Design the lower half of a toy rover's head. It carries a solar panel and tilts on a neck by hand, staying where it is set.

Datum: the tilt axis; x across, y rearward, z up.

- Neck: two springy slit eyes, 3.0 mm bore ±0.035, at |x| 2.8 to 6.6. The head asks 3.4 mN·m.
- Panel: 40 × 45 × 1 mm, top at z 14.6, y -40.2 to 4.8.
- Upper frame: meets us at z 14.6, its cheeks 43 mm apart.
- Ears: 3.2 mm pegs from both sides at y -12.3, z 6.7.
- Eyes: 3.2 mm pegs from the front at x ±9.9, z 6.2, seating at y -30; each eye is 12.2 mm across.
- Wire terminals: 8.2 mm cylinders along x at y 9, z 14.6, from |x| 8 outward.

It lives in direct sun. Make 200,000 a year.

The head must hold by friction alone, so the trunnions matter most. They are solid, 3.1 mm in diameter, and held to ±0.035 mm. In the loosest 3.0 mm eye, 0.03 mm of squeeze remains. They stand on a lug 5.6 mm wide, which fits between the eyes.

The rest is an ABS tub with walls of about 1.1 to 1.6 mm, 42.8 mm wide to slip between the cheeks. The panel drops into its rim. A visor reaches 12 mm forward of the face and carries the panel's front, and a rib on each side carries it further back.

The tub is moulded open side to the core and parted at the rim. The core reaches through two windows in the floor to form the tops of the trunnions. The edges of these windows, and of the notches for the terminals, lean 4° so that the steel shuts cleanly. Slides form the eye seats and ear holes.

CAD program (CadQuery, mm):

```python
"""Head shell. The black tub: visor, face, chin, and the lug that the neck holds."""

import math

import cadquery as cq

DRAFT = 0.7
SHUT_OFF = 4  # lean of the edges along which cavity and core slide shut on each other
HOLE = 3.2
LEAD_IN = 0.3
WALL = 1.3
CORNER_R = 0.6  # inside corners of the shell
HALF = 23.8  # length along x of the notches for the terminals, enough to run out through the sides
TRUNNION, TRUNNION_X = 3, 6
SPRUNG = 0.1
HEAD_LUG = 2.8
HEAD_HALF = 22.8
HEAD_SEAM = 14.6
BROW_Y = -43
SHELL_HALF, SHELL_WALL, SHELL_FRONT, SHELL_REAR = 21.4, 1.2, -40.2, 11
FACE_Y, FACE_T, VISOR_Z = -28.2, 1.6, 12.5
PANEL_T = 1
EYE_X = 9.9
EYE_Z = 6.2
EYE_BOSS_D = 10.4
EYE_BOSS_H = 1.8
EAR_Y = -12.3
EAR_Z = 6.7
BARREL_Y = 9
BARREL_D = 8.2
BARREL_START = 8


def across(points, half):
    """Prism along x, this far to each side, on an outline of (y, z) points."""
    return cq.Workplane("YZ", origin=(-half, 0, 0)).polyline(points).close().extrude(2 * half)


def rod(radius, half, y=0, z=0):
    """Cylinder along x, this far to each side."""
    return cq.Workplane("YZ", origin=(-half, y, z)).circle(radius).extrude(2 * half)


def block_drafted(center, length, width, amount, angle=DRAFT):
    """Extrudes a rectangle along z, its walls leaning in by the draft angle (out, if that is negative)."""
    height = abs(amount)
    lean = height * math.tan(math.radians(angle))
    plane = cq.Plane(center, (1, 0, 0), (0, -amount, 0))  # its y axis points along the extrusion
    return cq.Workplane(plane).wedge(
        length, height, width, lean, lean, length - lean, width - lean, centered=(True, False, True)
    )


def trunnions(eye, half):
    """Solid, along x, for two slit eyes of this bore."""
    return rod((eye + SPRUNG) / 2, half).edges("%CIRCLE").chamfer(LEAD_IN)


def trunnion_window(side):
    """The opening in the head's floor through which the core forms the top of a trunnion"""
    center = (side * (HEAD_LUG + TRUNNION_X + 0.2) / 2, 0, 0)
    return block_drafted(center, TRUNNION_X + 0.2 - HEAD_LUG, TRUNNION + 0.3, 6, -SHUT_OFF)


def barrel_notch(side):
    """Room for a terminal at a rear corner of the shell."""
    r = BARREL_D / 2 + 0.2
    center = (side * (BARREL_START - 0.2 + HALF / 2), BARREL_Y, HEAD_SEAM - r)
    return block_drafted(center, HALF, 2 * r, r + 1, -SHUT_OFF)


inside, floor = SHELL_HALF - SHELL_WALL, HEAD_SEAM - PANEL_T
outer = [(SHELL_FRONT, HEAD_SEAM), (SHELL_FRONT, VISOR_Z), (FACE_Y, VISOR_Z), (FACE_Y + 0.15, 2), (-23, -1), (2, 3.5),
         (8, 6.7), (SHELL_REAR - 0.1, 9.4), (SHELL_REAR, HEAD_SEAM)]
inner = [(SHELL_FRONT, HEAD_SEAM), (SHELL_FRONT, floor), (FACE_Y + FACE_T, floor), (FACE_Y + FACE_T + 0.15, 2.7),
         (-22.7, 0.4), (1.5, 4.7), (7.3, 7.8),
         (SHELL_REAR - SHELL_WALL - 0.1, 10), (SHELL_REAR - SHELL_WALL, HEAD_SEAM)]

shell = across(outer, SHELL_HALF).edges("|X").filter(lambda e: e.Center().z < 8).fillet(3)
# a wedge under the visor, of which a gusset stays at each end
shell = shell.union(across([(SHELL_FRONT, VISOR_Z), (FACE_Y + 0.5, 10.6), (FACE_Y + 0.5, VISOR_Z)], SHELL_HALF))
shade = across([(BROW_Y, VISOR_Z), *outer[2:4], (BROW_Y, 2)], inside).edges().fillet(CORNER_R)
shell = shell.cut(shade).intersect(block_drafted((0, 0, HEAD_SEAM), 2 * SHELL_HALF, 100, -20))

tub = (
    across(inner, inside)
    .edges("|X").filter(lambda e: e.Center().z < VISOR_Z).fillet(3 - SHELL_WALL)
    .intersect(block_drafted((0, 0, HEAD_SEAM), 2 * inside, 100, -20))
    .faces("<X or >X").edges().filter(lambda e: e.Center().z < VISOR_Z).fillet(CORNER_R)
)
for x in (inside, -inside):  # ribs under the panel
    tub = tub.cut(block_drafted((x, -8, floor), 3.6, 0.9, -12, -DRAFT))
shell = shell.cut(tub)

lug = rod(2.3, HEAD_LUG).union(across([(-2.25, 0), (2.25, 0), (2.4, 4.2), (-2.4, 3.4)], HEAD_LUG))
shell = shell.union(lug)
shell = shell.cut(cq.Workplane(obj=cq.Solid.makeCone(0.9, 1.1, 6, cq.Vector(0, 0, -0.6))))  # cored
for side in (1, -1):
    shell = shell.cut(trunnion_window(side)).cut(barrel_notch(side))
shell = shell.union(trunnions(TRUNNION, TRUNNION_X))


def eye_prisms(radius, top, start, lean, depth):
    """A round prism at each eye, open towards the top, that runs back along y from a leaning plane."""
    plane = cq.Plane((0, FACE_Y - EYE_BOSS_H + start, EYE_Z), (1, 0, 0), (0, -1, 0)).rotated((lean, 0, 0))
    corners = [(-radius + 0.01, -0.3), (radius - 0.01, -0.3), (radius + 0.2, top - EYE_Z), (-radius - 0.2, top - EYE_Z)]
    sketch = (
        cq.Sketch()
        .push([(EYE_X, 0), (-EYE_X, 0)])
        .circle(radius)
        .polygon([*corners, corners[0]])
        .reset()
        .clean()
    )
    return [cq.Solid.extrudeLinear(face.moved(plane.location), cq.Vector(0, depth, 0)) for face in sketch]


for boss in eye_prisms(EYE_BOSS_D / 2, VISOR_Z + 0.5, 0, 0, EYE_BOSS_H + 1):
    shell = shell.union(cq.Workplane(obj=boss))
# behind the eye bosses
for hollow in eye_prisms(EYE_BOSS_D / 2 - WALL, HEAD_SEAM, FACE_T, DRAFT, EYE_BOSS_H + 0.5):
    shell = shell.cut(cq.Workplane(obj=hollow))

eye_holes = (
    cq.Workplane("XZ", origin=(0, FACE_Y - EYE_BOSS_H, EYE_Z))
    .pushPoints([(EYE_X, 0), (-EYE_X, 0)])
    .circle(HOLE / 2)
    .extrude(-(FACE_T + 0.2))
)
shell = shell.cut(eye_holes).cut(rod(HOLE / 2, HEAD_HALF, EAR_Y, EAR_Z))

result = shell
```
